Hung on a sink's backsplash, this housing holds half a litre of soap and a hand pump. From the backsplash's face, in the dispenser's middle, with heights from the housing's lower rear edge: a fixed plate from 20 to 70 mm up has 45-degree dovetail flanks, a front that is 86.7 mm wide and 3.0 mm out at the top and, downward, widens by 1 degree a side and leans out by 1 degree, and a sprung catch 10 mm wide at 56 to 61 mm. The reservoir's foot is 51.5 mm up, 79 mm wide in front, 89 behind and 71.5 deep, its rear 5.9 mm out, widening upward by 1 degree a side. A 33.6 mm square button, centred 33 mm up, moves 7 mm; its two hooks need catch faces 66 mm out. The pump's 13.5 mm upright, 38 mm out, needs backing against a 100 N push, and its nozzle points down. A lid closes the top, 149.5 mm up at the rear, sloping 6 degrees down forward. The soap level must show. Wet cleaning; 3,000 yearly.

So many fits in one shell call for a moulding. ABS is tough, holds its size and keeps a clean white face. Walls are 2 mm, with 1 degree of draft that follows the reservoir's flare.

Rails at the rear slide down over the dovetail, whose play closes to 0.2 mm as they settle, and a window lets the plate's barb catch.

Inside, two ribs stand beside the button's notch, and their ends are the catch faces for its hooks. A third rib backs the pump's upright with 0.24 mm to spare at the pump's height, so a hard push goes into the rear wall. All three end at 51.5 mm and carry the reservoir.

The notch is 34.4 mm wide, 0.4 mm clear of the button on each side, and open below, as is the floor under the nozzle. A 4 mm slot from 60 to 106 mm up shows the soap's last half.

The mould parts at the lid's seam, and the dovetail recess draws downward. One slide forms slot and notch, another the rear window and the rear wall above the rails, whose top ledge bars a downward draw there.

CAD program (CadQuery, mm):

```python
"""Case."""

from math import radians, tan
import cadquery as cq

WALL = 2
DRAFT = 1
FINE_DRAFT = 0.5
CASE_BACK_W, CASE_FRONT_W, CASE_DEPTH, CASE_R, CASE_PANEL_W = 95, 84, 80, 11, 61
SEAM_Z = 149.5
SEAM_SLOPE = 6
FLOOR_SLOPE = 11
RAIL_TOP = 72
BACK_GAP = 3.2
SLOT_X, SLOT_Z, SLOT_W = 20, (60, 106), 4
NOTCH_W = 34.4
PUMP_Z = 33
DOVETAIL_W = 87
BACK_PLATE_Z = (20, RAIL_TOP - WALL)
TANK_Z = 51.5
HOOK_Y = -66
PUMP_Y = -38
RISER_D = 13.5
TONGUE_W = 10
TONGUE_Z = (36, 61)
SILL_Z = 56
FLOOR = cq.Plane(cq.Location((0, 0, 0), (-FLOOR_SLOPE, 0, 0)))
SEAM = cq.Plane(cq.Location((0, 0, SEAM_Z), (SEAM_SLOPE, 0, 0)))


def block(xs, ys, zs):
    centre = tuple(sum(v) / 2 for v in (xs, ys, zs))
    return cq.Workplane("XY", origin=centre).box(*(abs(b - a) for a, b in (xs, ys, zs)))


def half_space(plane, offset=0, depth=400):
    """A slab on one side of a plane, large enough to hold the case; negative depth is below."""
    return cq.Workplane(plane).workplane(offset=offset).rect(400, 400).extrude(depth)


def case_body(inset, back=-BACK_GAP, back_r=1):
    """The case's plan, drawn in by inset, as a long prism that opens upward by the draft."""
    high = SEAM_Z + 20 - RAIL_TOP
    flare = (CASE_BACK_W - CASE_FRONT_W) / 2 / CASE_DEPTH
    x = CASE_BACK_W / 2 + back * flare
    body = (
        cq.Workplane("XY", origin=(0, 0, RAIL_TOP + high))
        .polyline([(-CASE_FRONT_W / 2, -CASE_DEPTH), (CASE_FRONT_W / 2, -CASE_DEPTH), (x, back), (-x, back)])
        .close()
        .offset2D(high * tan(radians(DRAFT)) - inset, "intersection")
        .extrude(-RAIL_TOP - high - 10, taper=DRAFT)
    )
    for ends, radius in ((slice(0, 2), CASE_R - inset), (slice(-2, None), back_r)):
        corners = body.edges().filter(lambda e: e.Length() > SEAM_Z).sort(lambda e: e.Center().y)
        body = corners[ends].fillet(radius)
    return body


def dovetail(play):
    """The channel between the case's rails, less play; it widens downward."""
    x, land, low = DOVETAIL_W / 2, 0.8 - BACK_GAP, -10
    return (
        cq.Workplane("XY", origin=(0, 0, low))
        .polyline([(-x, land), (-x, -BACK_GAP), (x, -BACK_GAP), (x, land), (x + 2 * land, -land), (-x - 2 * land, -land)])
        .close()
        .offset2D((RAIL_TOP - low) * tan(radians(DRAFT)) - play, "intersection")
        .extrude(BACK_PLATE_Z[1] - low, taper=DRAFT)
    )


def rib(xs, ys):
    """Rib in the case, from the reservoir's floor down."""
    grow = 2 * (TANK_Z + 1) * tan(radians(FINE_DRAFT))
    return (
        cq.Workplane("XY", origin=(sum(xs) / 2, sum(ys) / 2, -1))
        .rect(abs(xs[1] - xs[0]) + grow, abs(ys[1] - ys[0]) + grow)
        .extrude(TANK_Z + 1, taper=FINE_DRAFT)
    )


def case_room():
    """The inside of the case: two cheeks guide the button, a rib backs the pump, and all three carry the reservoir."""
    room = case_body(WALL).intersect(half_space(FLOOR, WALL))
    room = room.faces("<Z").edges().fillet(0.8)
    for s in (-1, 1):
        room = room.cut(rib((s * (NOTCH_W / 2 + 0.5), s * (NOTCH_W / 2 + 1.6)), (-CASE_DEPTH, HOOK_Y - 0.2)))
    return room.cut(rib((-0.5, 0.5), (PUMP_Y + RISER_D / 2 + 0.4, 0)))


def case_windows():
    """Level slot and button notch."""
    front = cq.Workplane("XZ", origin=(0, 2 * WALL - CASE_DEPTH, 0))
    slot = (
        front.center(SLOT_X, sum(SLOT_Z) / 2)
        .rect(SLOT_W, SLOT_Z[1] - SLOT_Z[0])
        .extrude(40)
        .edges("|Y")
        .fillet(0.8)
    )
    notch = (
        front.center(0, PUMP_Z - NOTCH_W / 2)
        .rect(NOTCH_W, 2 * NOTCH_W)
        .extrude(40)
        .edges("|Y")
        .fillet(2.4)
    )
    return slot.union(notch)


def floor_opening():
    """Open floor under button and nozzle."""
    return block((-NOTCH_W / 2, NOTCH_W / 2), (2 * WALL - CASE_DEPTH, PUMP_Y + 5.5), (-20, PUMP_Z))


def catch_window():
    """In the rear wall, for the back plate's barb."""
    return block((-TONGUE_W / 2 - 1, TONGUE_W / 2 + 1), (-BACK_GAP - 2 * WALL, 40), (SILL_Z, TONGUE_Z[1] + 1))


# rails that reach back to the backsplash
rails = case_body(0, back=0, back_r=0.6).intersect(half_space("XY", RAIL_TOP, -400))
# raised front panel
panel = case_body(-0.5).intersect(
    block((-CASE_PANEL_W / 2, CASE_PANEL_W / 2), (-2 * CASE_DEPTH, -CASE_DEPTH / 2), (-20, 2 * SEAM_Z))
)

case = case_body(0).union(rails).union(panel)
case = case.intersect(half_space(FLOOR)).intersect(half_space(SEAM, depth=-400))
for void in (case_room(), dovetail(0), case_windows(), floor_opening(), catch_window()):
    case = case.cut(void)

result = case
```
